Six power transistors stand in a row on a drone's speed controller and need cooling from above. From the row's middle they sit at ±5.5, ±16.5 and ±27.5 mm. Each is 11.7 mm across the row, 9.9 mm along it and 2.3 mm high.

A soft pad, 66 mm long and 2 mm thick, lies on them. It should be squeezed by 0.5 mm, and then pushes back with about 40 N. It must stay pressed on the middle transistors too.

M2 screws come up through the board on the row's line, 38.5 mm either side of the middle, and reach 3.2 mm above it. Air moves along the row. A USB plug passes 9.3 mm above the board. Two per aircraft make 600 a year.

The part is a small bridge, and the pad tries to bow it. I mill it from 6061-T6 flat bar, which conducts well and needs no die at this number.

Two feet, each 5 mm long, set its underside 3.8 mm above the board: 2.3 mm of transistor and 1.5 mm of squeezed pad. The feet are tapped M2, 4 mm deep.

The bridge is 82 mm long and 12 mm wide. On a 2.5 mm base stand four fins, 1.5 mm thick and 2.5 mm high. They run lengthwise, with the air, and also stiffen the beam. Under 40 N over 77 mm it bows by about 0.04 mm, where the base alone would bow by 0.22 mm.

The top is 8.8 mm above the board, which lets the USB plug pass. Temperature at full throttle is still to be tested.

CAD program (FreeCAD, mm):

```python
"""Heat sink. Bridges one row of the switching transistors, on two tapped feet. Its fins run lengthwise, with the air, and make it a beam."""

import FreeCAD as App
import Part
from FreeCAD import Vector

FET_SIZE = (11.7, 9.9, 2.3)
SINK_W, SINK_L, SINK_BASE, SINK_H, SINK_FINS, FIN_T = 12, 82, 2.5, 5, 4, 1.5  # low enough for a USB plug to pass over it
FOOT_L, FOOT_THREAD, FOOT_DRILL = 5, 4, 5.2
SINK_SCREW = (SINK_L - FOOT_L) / 2
PAD_T, PAD_SQUEEZE = 2, 0.5  # it presses with 40 N; sink and board bow by 0.11 together, which leaves 0.39 on the middle transistors
SINK_UNDER = FET_SIZE[2] + PAD_T - PAD_SQUEEZE
FIN_PITCH = (SINK_W - FIN_T) / (SINK_FINS - 1)
FIN_GAPS = [FIN_PITCH * (k - (SINK_FINS - 2) / 2) for k in range(SINK_FINS - 1)]


def box(width, length, height, x=0, z=0):
    return Part.makeBox(width, length, height, Vector(x - width / 2, -length / 2, z))


sink = box(SINK_W, SINK_L, SINK_UNDER + SINK_H)
sink = sink.cut(box(SINK_W, SINK_L - 2 * FOOT_L, SINK_UNDER))
for x in FIN_GAPS:
    sink = sink.cut(box(FIN_PITCH - FIN_T, SINK_L, SINK_H, x, SINK_UNDER + SINK_BASE))
for y in (SINK_SCREW, -SINK_SCREW):
    sink = sink.cut(Part.makeCylinder(1, FOOT_THREAD, Vector(0, y, 0)))
    sink = sink.cut(Part.makeCylinder(0.8, FOOT_DRILL, Vector(0, y, 0)))

result = sink.removeSplitter()
Part.show(result)
```
